Two finger latches, pinched together, release the side cover of a curtain opener. One shape has to serve front and rear, right and left. In mm: x outward from the body's middle, y outward from the rod's axis toward the finger, z from the latch's middle.

- Cover window: 14.9 high, out to x 27.1. The skin falls from y 27.7 at x 21.25 to y 23.9 at x 26.85; the latch lies flush.
- Cover stops: outward at y 23, between faces at x 22.4 and 24.5 and beyond 7.5 above and below the middle; inward at y 13.4, after 1.6 of travel.
- Spring: 3.4 across, seated at y 13.4, 10 long while the latch is at rest.
- Body: side wall with inner face near x 19.4 and an edge at y 17.4, sloped 25°, in a window 8.6 high at that edge. The latch must snap in when the cover is pushed on.
- 400,000 a year, pressed a few times each.

The latch must be the same above and below its middle, so that turning it over fits all four places. It is moulded in ABS and parted at its back.

The barb reaches y 18.3 and so holds 0.9 mm behind the edge at 17.4. A press of 1.6 mm clears it by 0.7 mm. Its front slopes at 25° like the edge, so the two push the latch aside as the cover goes on. The tongue's corners are cut back 1.6 mm to find the window.

Wings 17.6 mm high stop it at y 23 and keep it captive in the cover. The back stands at y 15, which gives the travel to the seat at 13.4.

A blind pocket holds the spring, and two more pockets beside it thin the side walls to between 0.9 and 1.3 mm. The wall under the finger is not even: the pockets' floors lie flat at y 23.4 while the skin slopes, so it grows from 1.7 mm at the outer side to 3.7 mm at the inner one, and its face may sink. Before the mould is made, the floors of the two side pockets must slope with the skin, 1.7 mm behind it. The spring's floor stays flat, which leaves a thick spot there only. Three grooves, 0.45 mm deep, give the finger a hold.

The model, in build123d:

```python
"""Latch. The front right latch, about its own middle height. The finger is toward -y, so the brief's y is -y here."""

import functools
import math
from bisect import bisect
from itertools import accumulate
from build123d import *

FRONT, REAR = -1, 1
SIDES = (1, -1)
DRAFT = 0.6
BODY_W = 66
BODY_D = 61
SKIN_H = 111
MID = SKIN_H / 2
SEAM = 21  # from the middle to each side cover
PLAN_FULLNESS, FACE_FULLNESS = (3.1, 3.1), (3.6, 3.2)  # 2 is an ellipse, 12 nearly square
SIDE_FULLNESS = (3.2, 5)
SKIN_DRAFT = 0.9
COVER_ROWS = (0.73, 0.82, 0.895, 0.95, 0.982, 0.996, 0.9997)  # shares of the half width
CATCH_Y = 17.4
CATCH_H = 8.6
RAMP = 25
RIM_X = SEAM + 0.05
PLATE_X = 22.4
LATCH_Z = 56
LATCH_H = 14.4
LATCH_X0 = 21.25
LATCH_X1 = 26.85
LATCH_X = (LATCH_X0 + LATCH_X1) / 2
LATCH_GROOVES = ((22.8, 12), (24.3, 8.4), (25.8, 4.6))
LATCH_BACK = 15
WING_Y = 23
WING_X = 24.4
WING_H = 17.6
BARB_X, BARB_H, LATCH_TIP_X, LATCH_TIP_LEAD, WING_PLAY = 19.2, 1.1, 17.3, 1.6, 0.12
LATCH_SPRING_D = 3.4
LATCH_POCKET = 23.4


def tan(degrees):
    return math.tan(math.radians(degrees))


def across(y, way):
    """The plane at y that faces the front or the rear, with z up; its x is the robot's when it faces the front."""
    return Plane((0, y, 0), x_dir=(-way, 0, 0), z_dir=(0, way, 0))


def span(u0, u1, v0, v1, mode=Mode.ADD):
    """A rectangle between two pairs of limits, in the open sketch."""
    with Locations(((u0 + u1) / 2, (v0 + v1) / 2)):
        Rectangle(abs(u1 - u0), abs(v1 - v0), mode=mode)


def rounds(plane, places, d, length, taper=0, mode=Mode.ADD):
    """Bosses, pegs or holes that start on the plane, in the open part; they narrow by taper."""
    with BuildSketch(plane) as circles:
        with Locations(*places):
            Circle(d / 2)
    extrude(circles.sketch, amount=length, taper=taper, mode=mode)


def ribs(plane, limits, length, taper=0, mode=Mode.ADD):
    """Ribs or pockets (u0, u1, v0, v1) that start on the plane, in the open part; they narrow by taper."""
    for limit in limits:
        with BuildSketch(plane) as outline:
            span(*limit)
        extrude(outline.sketch, amount=length, taper=taper, mode=mode)


def girth(x, inset=0):
    """Half depth and half height of the skin at x."""
    share = abs(x) / (BODY_W / 2 - inset)
    return [(size - inset) * (1 - share**p) ** (1 / q) for size, (p, q) in ((BODY_D / 2, PLAN_FULLNESS), (MID, FACE_FULLNESS))]


@functools.cache
def quarter(fullness, steps=12):
    """Evenly spaced points on a quarter of the side outline, as shares of half depth and half height."""
    turns = [math.pi / 2 * k / 400 for k in range(400)]
    fine = [Vector(math.sin(t) ** (2 / fullness[0]), math.cos(t) ** (2 / fullness[1])) for t in turns] + [Vector(1, 0)]
    run = [0, *accumulate(math.hypot((b.X - a.X) * BODY_D, (b.Y - a.Y) * SKIN_H) for a, b in zip(fine, fine[1:]))]
    spots = [(bisect(run, s := run[-1] * k / steps) - 1, s) for k in range(steps)]
    return [fine[i] + (fine[i + 1] - fine[i]) * ((s - run[i]) / (run[i + 1] - run[i])) for i, s in spots] + fine[-1:]


def flank(x, inset, way, top=SIDE_FULLNESS):
    """The skin's front or rear outline at x, from the bottom to the top."""
    depth, height = girth(x, inset)
    steps = 12 if top == SIDE_FULLNESS else 32
    shares = [(p.X, -p.Y) for p in quarter(SIDE_FULLNESS, steps)] + [(p.X, p.Y) for p in quarter(top, steps)[-2::-1]]
    points = [Vector(x, way * depth * u, MID + (height - tan(SKIN_DRAFT) * depth * u) * v) for u, v in shares]
    return Edge.make_spline(points, parameters=list(range(len(points))))


@functools.cache
def cover_skin(inset=0, start=RIM_X):
    """The right side cover as a solid, from x = start outward."""
    rows = [start, *(share * (BODY_W / 2 - inset) for share in COVER_ROWS)]
    with BuildPart() as dome:
        loft([Face(Wire([flank(x, inset, FRONT), flank(x, inset, REAR)])) for x in rows])
    return dome.part


def latch_pockets():
    """The latch's spring pocket and the coring beside it."""
    back, depth = across(-LATCH_BACK, FRONT), LATCH_POCKET - LATCH_BACK
    with BuildPart() as pockets:
        rounds(back, [(LATCH_X, 0)], LATCH_SPRING_D + 0.35, depth, DRAFT)
        ribs(back, [(LATCH_X0 + 1.2, LATCH_X1 - 1.2, s * 3, s * (LATCH_H / 2 - 1.3)) for s in SIDES], depth, DRAFT)
    return pockets.part


back, tongue = across(-LATCH_BACK, FRONT), CATCH_Y - 0.2
with BuildPart() as latch:
    with BuildSketch(back) as outline:
        span(LATCH_X0, LATCH_X1, -LATCH_H / 2, LATCH_H / 2)
        fillet(outline.vertices().group_by(Axis.X)[-1], 1.6)
    extrude(amount=BODY_D / 2 - LATCH_BACK, taper=DRAFT)
    add(cover_skin().moved(Pos(0, 0, -LATCH_Z)), mode=Mode.INTERSECT)
    for x, length in LATCH_GROOVES:
        with BuildSketch(across(0.45 - girth(x)[0], FRONT)):
            with Locations((x, 0)):
                SlotOverall(length, 0.6, rotation=90)
        extrude(amount=2, mode=Mode.SUBTRACT)
    # Wings, and the tongue whose barb catches behind the body's side wall
    ribs(back, [(PLATE_X + WING_PLAY, WING_X, -WING_H / 2, WING_H / 2)], WING_Y - LATCH_BACK, DRAFT)
    crest, half = BARB_X - 0.15, CATCH_H / 2 - 0.3
    tip = tongue + BARB_H - (crest - LATCH_TIP_X) * tan(RAMP)
    with BuildPart(mode=Mode.PRIVATE) as barb:
        with BuildSketch():
            Polygon((LATCH_X0 + 0.5, -LATCH_BACK), (LATCH_TIP_X, -LATCH_BACK), (LATCH_TIP_X, 0.5 - tip), (LATCH_TIP_X + 0.3, -tip - 0.3 * tan(RAMP)), (crest, -tongue - BARB_H),
                    (BARB_X, -tongue - BARB_H), (BARB_X, -tongue), (LATCH_X0 + 0.5, -tongue), align=None)
        extrude(amount=half, both=True)
        with BuildSketch(Plane.XZ):
            end = [(LATCH_TIP_X, half - LATCH_TIP_LEAD), (LATCH_TIP_X + LATCH_TIP_LEAD, half), (LATCH_X, half)]
            Polygon(*end[::-1], *[(x, -z) for x, z in end], align=None)
        extrude(amount=BODY_D, mode=Mode.INTERSECT)
    add(barb.part)
    add(latch_pockets(), mode=Mode.SUBTRACT)

result = latch.part
```
